The pane in our sash must not touch metal. Design the strip that holds its top and bottom edges; two per window, 120,000 a year.

Take the mouth of the sash's pocket as datum. The pocket is 7 mm deep and 9.2 mm wide. Two nibs, 1.2 mm high, narrow its mouth to 8 mm. The glass is 4 mm thick, centred, and its edge reaches 5 mm into the pocket. Some panes are up to 1 mm oversize.

Along the mouth each strip is 514 mm long. At its ends it meets upright strips of the same section at right angles, and the joints are glued. The strip goes round the pane's edge first, and the sash member is then pushed on over it.

Wind loads the glass from both sides with about 0.15 N/mm of edge, and the lower strip carries 26 N of glass. Rain, sun and steam.

A channel that wraps the glass edge cushions both faces and the edge with one piece. It is extruded in EPDM, which keeps its spring outdoors, and cut at 45 degrees at both ends.

Each side grips the pane twice: with a rib just inside the pocket's mouth and with a lip that reaches 6 mm past it. Both stand 0.5 mm into the glass's thickness, so they stay pressed when wind moves the pane.

Below the mouth the strip narrows to 8 mm and then widens to 9.2, so it hooks behind the nibs. Above them it widens to 11 mm and covers the metal's edge. Lower down the sides taper, which helps the member slide on.

The base under the glass is 1 mm thick and arched 1 mm off the pocket's floor. An oversize pane pushes the arch down instead of jamming.

CAD program (FreeCAD, mm):

```python
"""Rail gasket."""

import FreeCAD as App
import Part
from FreeCAD import Vector

SIZE = 600
WALL = 1.4
SASH_Y = 19
STILE_IN = 43
REBATE = 7
NIB = 0.6
NIB_H = 1.2
RAIL_L = SIZE - 2 * STILE_IN
PANE_Y, PANE_T, PANE_GAP = 25, 4, 2  # its middle, its thickness and the gap at its edge
GASKET_LIP = 6
GASKET_PRESS = 0.5
POCKET = PANE_Y - SASH_Y - WALL  # half the width of the pane's pocket


def gasket_section():
    """A channel round the pane's edge, drawn free; u counts from the pocket's mouth.

    Each side hooks behind a nib and presses the pane with a rib and a lip; the arched base gives way to an oversize pane."""
    glass, press, edge, nib = PANE_T / 2, PANE_T / 2 - GASKET_PRESS, PANE_GAP - REBATE, POCKET - NIB
    half = [(glass, edge), (glass, -3), (press, -2), (press, 0), (glass + 0.7, 1), (glass + 0.7, 2.5), (press, GASKET_LIP - 1), (press, GASKET_LIP),
            (glass + 1, GASKET_LIP - 0.5), (POCKET + 0.9, 1.5), (POCKET + 0.9, 0), (nib, 0), (nib, -NIB_H), (POCKET, -NIB_H), (POCKET, -2),
            (glass + 1.5, -REBATE), (glass + 0.5, -REBATE), (glass, 1 - REBATE)]
    points = [Vector(0, PANE_Y + y, u) for y, u in half + [(-y, u) for y, u in reversed(half)]]
    return Part.Face(Part.makePolygon(points + points[:1]))


length = RAIL_L

# mitres
h = 2 * REBATE
corners = [Vector(x, 0, z) for x, z in [(-length / 2 - h, -h), (length / 2 + h, -h), (length / 2 - h, h), (-length / 2 + h, h)]]
mitred = Part.Face(Part.makePolygon(corners + corners[:1])).extrude(Vector(0, 2 * PANE_Y, 0))

gasket = gasket_section().extrude(Vector(length + 4 * REBATE, 0, 0))
gasket.translate(Vector(-length / 2 - 2 * REBATE, 0, 0))

result = gasket.common(mitred)
Part.show(result)
```
